One part has two jobs at the rear of an air cylinder's piston: it clamps the piston to the rod, and it plugs the exhaust so that trapped air brakes the return stroke. Distances are from the piston's rear seat, away from the rod.

- Rod tail: M14x1.5, threaded from 1.5 to 24 mm.
- Clamp force up to 15 kN, from 35 N m; it must not work loose. The piston's bore has a 16 mm mouth.
- Floating rubber seal with a 23.4 mm lip. At the piston's stop, its near edge is at 6.8 mm.
- Braking starts about 12 mm before the stop.
- The chamber beyond is 25 mm across, with its floor at 28 mm.
- Yearly need: 3,000.

The plug is itself the nut, so no separate one is needed. It is turned and tapped from 6061-T6 bar, then anodised for the rubbing lip.

The plug is 24 mm in diameter to 18 mm, then tapers to 22 mm at 21 mm. It meets the 23.4 mm lip at 18.9 mm, which is 12.1 mm before the stop.

It runs on to 25 mm, covers the whole rod tail and stays 3 mm off the chamber floor. The extra length carries two spanner flats, 18 mm apart. They begin at 19 mm, just past the point where the lip first grips, so they never cross the sealing surface.

The seat on the piston, from 16 to 24 mm in diameter, has 251 mm²: 15 kN gives 60 MPa. Thread locker guards against loosening.

CAD program (build123d, mm):

```python
"""Cushion nut."""

from build123d import *

BODY_D = 58
EDGE = 0.5
CUSHION_D, CUSHION_L, CUSHION_NOSE_D, CUSHION_TAPER = 24, 21, 22, 3
CUSHION_NUT_L, CUSHION_NUT_FLATS, CUSHION_NUT_FLAT_L = 25, 18, 6
TAIL_D = 14
CUSHION = [(CUSHION_NOSE_D / 2, CUSHION_L), (CUSHION_D / 2, CUSHION_L - CUSHION_TAPER), (CUSHION_D / 2, 0)]
CUSHION_NUT = [(CUSHION_NOSE_D / 2 - EDGE, CUSHION_NUT_L), (CUSHION_NOSE_D / 2, CUSHION_NUT_L - EDGE)] + CUSHION


def spanner_flats(across, start):
    """Two flats that face +-x, from a height up over a length of BODY_D."""
    with PolarLocations(across / 2, 2), Locations((0, 0, start)):
        Box(BODY_D, BODY_D, BODY_D, align=(Align.MIN, Align.CENTER, Align.MIN), mode=Mode.SUBTRACT)


with BuildPart() as nut:
    with BuildSketch(Plane.XZ):
        Polygon(*CUSHION_NUT, (TAIL_D / 2, 0), (TAIL_D / 2, CUSHION_NUT_L), align=None)
    revolve(axis=Axis.Z)
    spanner_flats(CUSHION_NUT_FLATS, CUSHION_NUT_L - CUSHION_NUT_FLAT_L)

result = nut.part
```
